The guard of our toy quadcopter is a straight glass fibre rod, 1.3 mm in diameter, sprung into a circle of 100 mm radius at its centreline. Its two ends meet with a gap of about 0.5 mm and have to be joined for good.

The rod wants to straighten. With 40 GPa and 0.14 mm⁴ it loads the joint with 40,000 × 0.14 / 100 = 56 Nmm, all the time, and knocks come on top. The joint should follow the circle without a visible kink. The nearest fitting on the rod is 27 mm from the gap. Other fittings are threaded on the rod before it is closed, so the joint is made last, by hand, with glue at the bench. It is in plain view on a black rod and sees some damp. One per craft, 100,000 a year.

A constant 56 Nmm would make a plastic sleeve creep, so I use hard-drawn stainless capillary tube, 1.8 mm outside with a 0.2 mm wall. The bending stress is 56 / 0.36 = 155 MPa, which this tube holds without trouble.

The 1.4 mm bore leaves 0.05 mm all round for glue. At 20 mm long the tube takes 9.7 mm of each end, over seven rod diameters. The moment then enters as a pair of forces of about 9 N; half the length would double them and could split the rod's end.

The tube is curved to the same 100 mm radius, so the rod slides in without a kink. It is tumbled to remove burrs that would scratch the fibres, and blackened to match the rod.

The part in CadQuery (millimetres):

```python
"""Hoop ferrule. Takes each end of the hoop over 7 diameters, between two of the rod's fittings, where knocks are soft"""

from math import degrees
import cadquery as cq

HOOP_R = 100
FERRULE_D, FERRULE_WALL, FERRULE_L = 1.8, 0.2, 20

arc = degrees(FERRULE_L / HOOP_R)
ferrule = (
    cq.Workplane("XZ")
    .moveTo(HOOP_R, 0)
    .circle(FERRULE_D / 2)
    .circle(FERRULE_D / 2 - FERRULE_WALL)
    .revolve(arc, (0, 0, 0), (0, 1, 0))
    .rotate((0, 0, 0), (0, 0, 1), -arc / 2)
)

result = ferrule
```
